Four landing legs meet the flat belly of a spraying drone, and each needs a socket there. The datum is the point where the leg's axis meets the belly.

The leg is a 20 mm tube that leans outward 19.5° from upright. It ends 5 mm short of the belly and is cross-drilled for an M4 bolt 28 mm from the datum, the bolt lying fore and aft. The belly offers four M4 threads, 13 mm inboard and outboard and 19 mm fore and aft of the datum.

For a 3 g landing with full tank, allow for the leg pushing up with 284 N and inward with 133 N; this ignores what the tank's clamps take off. In the hardest climb the tank hanging on the legs pulls each one down with about 150 N.

Crews change bent legs in the field, so the leg must come out without removing your part. It will be washed and splashed with fertiliser. Make 8,000 a year.

Along the leg the landing load is 284 × cos 19.5° + 133 × sin 19.5° = 312 N. The leg stops short of the belly, so the cross bolt carries it. The wall there is about 3.4 mm on each side, which gives 312 / (2 × 3.4 × 4) = 11 MPa under the bolt. Glass-filled nylon suits that.

The socket is moulded in the leg's direction, so the sloping tube needs no slide. The bore, which the draft narrows to about 18.5 mm at its lower end, is then drilled to 19.8 mm and reamed to 20.05 mm for a close sliding fit, and the bolt and screw holes are drilled in a jig.

It holds the leg down to 42 mm from the belly. The 4 mm flange, about 43 × 52 mm, lies flat on the belly, so landing loads press it home; the four screws carry the pull in flight. Taking out the cross bolt frees the leg from the socket. How the socket bears the sideways push still has to be tested.

The model, in CadQuery:

```python
"""Leg socket. Origin where the leg's axis meets the belly; z runs up the leg, x outward and y fore and aft, so the belly lies aslant."""

import math
import cadquery as cq

DRAFT = 0.6  # mouldings
LEAN = math.tan(math.radians(DRAFT))
LEG_D = 20
LEG_LEAN = 19.5
LEG_BOLT = 28
LEG_SCREWS = [(x, y) for x in (-13, 13) for y in (-19, 19)]

SLOPE = math.radians(LEG_LEAN)
BELLY_IN_LEG = cq.Plane(
    origin=(0, 0, 0),
    xDir=(math.cos(SLOPE), 0, -math.sin(SLOPE)),
    normal=(math.sin(SLOPE), 0, math.cos(SLOPE)),
)
SOCKET_L, SOCKET_W, SOCKET_R, SOCKET_FLANGE = 42, 26, LEG_D / 2 + 3.5, 4

# Flange, narrowing downwards from z = 12
outline = cq.Sketch().rect(40.5, 2 * SOCKET_W).vertices().fillet(6)
flange = (
    cq.Workplane("XY")
    .placeSketch(outline)
    .extrude(28, taper=DRAFT)
    .rotate((0, 0, 0), (1, 0, 0), 180)
    .translate((-0.75, 0, 12))
)
above_flange_foot = (
    cq.Workplane(BELLY_IN_LEG).workplane(offset=-SOCKET_FLANGE).rect(100, 100).extrude(40)
)
flange = flange.intersect(above_flange_foot)

# Round socket, narrowing down the leg
top_r = SOCKET_R + 0.3
boss = (
    cq.Workplane("XZ")
    .polyline([(0, 8), (top_r, 8), (top_r - LEAN * (SOCKET_L + 8), -SOCKET_L), (0, -SOCKET_L)])
    .close()
    .revolve(360, (0, 0), (0, 1))
)

# The belly trims both
above_belly = cq.Workplane(BELLY_IN_LEG).rect(100, 100).extrude(40)
socket = flange.union(boss).cut(above_belly)

# Reamed bore for the leg, cross bolt and flange screws
bore = (
    cq.Workplane("XY", origin=(0, 0, -SOCKET_L - 1))
    .circle((LEG_D + 0.05) / 2)
    .extrude(SOCKET_L + 10)
)
bolt = (
    cq.Workplane("XZ", origin=(0, 0, -LEG_BOLT))
    .circle(4.2 / 2)
    .extrude(SOCKET_R + 1, both=True)
)
screws = (
    cq.Workplane(BELLY_IN_LEG)
    .workplane(offset=1)
    .pushPoints(LEG_SCREWS)
    .circle(4.5 / 2)
    .extrude(-(SOCKET_FLANGE + 2))
)

result = socket.cut(bore).cut(bolt).cut(screws)
```
